Wanted: the upright on the hinge side of a small glazed cabinet door. Half the doors hang on the left and half on the right.

Datum: the edge of the visible glass, the door's mid-height and its show face.
- The post is 58 out; the hinges need a 2 mm gap there. The door opening ends 177.5 above and below, also with 2 mm gaps.
- Top and bottom rails meet the stile at the glass edge. Their tenons, 24 long and 7.8 thick, are centred 10 deep and span 133.5 to 159.5 from mid-height. Behind 6 deep, the rails reach 6 further out.
- The pane is 4 thick, its front 6 deep, its edge 5.25 out. It must be removable from inside.
- A retaining strip has a barbed leg, 3 thick and 3.8 over the barbs, centred 12.4 deep and reaching 12 out. The rails' strips end in the same corner space, up to 131.5 from mid-height.
- Hinges are centred ±100, with 1.5 mm leaves and 3 x 16 screws ±7.5 from centre, 10 deep. Each pulls with 162 N.
- 3,000 a year, indoors.

The hinge screws and the look call for oak, grain upright. The stile is 56 wide, 351 high and 20 thick, planed and then routed.

From the front come a 6 mm lip, the 4 mm pane, the strip's groove, and 6 mm of wood behind that groove. The rebate is 6 wide and open to the inside, so the pane has 0.75 mm of room and can be changed. It runs the full height, and the rails' longer rear shoulders fill its ends.

The strip's groove is 3.2 wide, so the barbs are squeezed 0.3 mm on each side, and 7 deep. It runs past the visible glass into the mortises, making room for the other strips' ends. Mortises are 8 wide and 25 deep from the glass edge, with their ends squared by a chisel.

Hinge pilots, 2.1 across and 15.5 deep, stop well short of the groove. Everything is symmetrical about mid-height, so one piece turned end for end serves both hands.

CAD program (FreeCAD, mm):

```python
"""Hinge stile."""

import FreeCAD as App
import Part
from FreeCAD import Vector

HEIGHT = 550
UNDER = 80  # free height under the cabinet's own lower rails, not the door's
LOWER_RAIL = 45
UPPER_RAIL = 30
TOP_T = 40
MORTISE = 8
TENON_L = 24
REBATE = 6
FIT, SPARE = 0.2, 1  # room for glue beside a tenon or tongue, and at its tip
MEMBER, DOOR_T = 56, 20
GAP = 2
GLASS_LIP = 6
DOOR_TENON_Y = (14, 40)
STRIP_GROOVE = 3.2
STRIP_DEPTH = 7
HINGE_PITCH = 200
LEAF_T = 1.5
HINGE_SCREW_Z = 10
INNER_SCREW_Y = 7.5
SMALL_SCREW = (3, 16)
PILOT = 0.7
HANDS = (-1, 1)
CASE_H = HEIGHT - TOP_T
SILL, HEAD = UNDER + LOWER_RAIL, CASE_H - UPPER_RAIL
OPENING_H = HEAD - SILL
MORTISE_DEPTH = TENON_L + SPARE
DOOR_H = OPENING_H - 2 * GAP
SIGHT_Y = DOOR_H / 2 - MEMBER
STRIP_Z = (STRIP_GROOVE - DOOR_T - MORTISE) / 2
HINGES_Y = (-HINGE_PITCH / 2, HINGE_PITCH / 2)
DOOR_HINGE_HOLES = [(y + s * INNER_SCREW_Y, -HINGE_SCREW_Z) for y in HINGES_Y for s in HANDS]


def pilot(screw, through):
    """Diameter and depth of the pilot for a screw that has passed through so much."""
    return round(screw[0] * PILOT, 1), screw[1] - through + SPARE


def door_stile():
    corner = Vector(0, -DOOR_H / 2, -DOOR_T)
    blank = Part.makeBox(MEMBER, DOOR_H, DOOR_T, corner)
    rebate = Part.makeBox(REBATE, DOOR_H, DOOR_T - GLASS_LIP, corner)
    mortise_y = SIGHT_Y + sum(DOOR_TENON_Y) / 2
    mortise_w = DOOR_TENON_Y[1] - DOOR_TENON_Y[0] + FIT
    mortises = [
        Part.makeBox(
            MORTISE_DEPTH,
            mortise_w,
            MORTISE,
            Vector(0, s * mortise_y - mortise_w / 2, -(DOOR_T + MORTISE) / 2),
        )
        for s in HANDS
    ]
    # the groove runs out into the mortises
    groove_end = SIGHT_Y + DOOR_TENON_Y[0]
    groove = Part.makeBox(
        STRIP_DEPTH,
        2 * groove_end,
        STRIP_GROOVE,
        Vector(REBATE, -groove_end, STRIP_Z - STRIP_GROOVE / 2),
    )
    return blank.cut(rebate.multiFuse(mortises + [groove]))


diameter, depth = pilot(SMALL_SCREW, LEAF_T)
pilots = [
    Part.makeCylinder(diameter / 2, depth, Vector(MEMBER, y, z), Vector(-1, 0, 0))
    for y, z in DOOR_HINGE_HOLES
]

result = door_stile().cut(Part.makeCompound(pilots)).removeSplitter()
Part.show(result)
```
